- A thin steel dust band rises through the moving table of an air slide. This part lays it back into its recess in the barrel as the table passes.
- Datum: centre of the floor of its seat, which opens downward in the table. Seat: 18 mm across the travel, 9 mm along it, corners 3.1 mm. The band's way, 13.6 mm wide, breaks through its side toward the table's middle and takes the first 3 mm of its floor.
- Band: 12 mm wide. Its upper face comes down on an arc of 44.2 mm radius, whose centre is 4.4 mm toward the table's end and 40.7 mm above the datum. It ends flat, 3.5 mm below the datum, level with the barrel's top.
- The barrel's top must not be touched.
- Rubbing speed up to 1 m/s, dry, with paper dust; 0 to 50 °C.
- Held in the seat without loose parts, since the table is lifted off for service.
- Yearly need: 4,000.

The band should meet a smooth curve, not an edge, so the sole follows the band's own arc: 44 mm radius about the same centre, 0.2 mm off its nominal path. The guide is then 3.3 mm thick at its lowest line and stays 0.2 mm above the barrel's top. Toward the table's middle it thins to 2.4 mm, where the band is still coming down.

Acetal slides dry on steel without scratching it, and injection moulding forms the curved sole directly. The block is 0.1 mm larger than its seat in both directions, so it is held by the press alone. On the side that the band's way opens, the seat's two corners still bear on it. A chamfer round its back leads it in.

The 18 mm seat is wider than the band, so the sole covers the band's full width. One end is flattened by 0.7 mm to give the gate's vestige room inside the seat.

CAD program (CadQuery, mm):

```python
"""Band guide. Presses the band back into its recess; z = 0 is its back."""

from math import radians, sin
import cadquery as cq

lead_in = 0.3
gate_flat = 0.7  # taken off the side on which the guide is gated, as room for the vestige
ridge_z = 29.5
band_t = 0.2
lining_t = 0.6
recess_z = ridge_z - band_t - lining_t
crest_r, trough_r, hump_angle = 95, 45, 20
hump_end = (crest_r + trough_r) * sin(radians(hump_angle))
pocket_r = 3.1
resin_press = 0.1  # the guide is so much larger than its seat
guide_y, guide_w, guide_len, guide_z = 43.5, 18, 9, 33

guide = (
    cq.Workplane("XY")
    .rect(guide_w + resin_press, guide_len + resin_press)
    .extrude(ridge_z - guide_z)
    .edges("|Z")
    .fillet(pocket_r + resin_press / 2)
)

# Flat for the gate; the two corners beside it bear in the seat
gate = (
    cq.Workplane("XY")
    .center(guide_w / 2, 0)
    .rect(2 * gate_flat, guide_len)
    .extrude(ridge_z - guide_z)
)
guide = guide.cut(gate).faces(">Z").edges().chamfer(lead_in)

trough = (
    cq.Workplane("YZ")
    .center(hump_end - guide_y, recess_z + trough_r - guide_z)
    .circle(trough_r - lining_t - band_t - 0.2)
    .extrude(guide_w, both=True)
)

result = guide.intersect(trough)
```
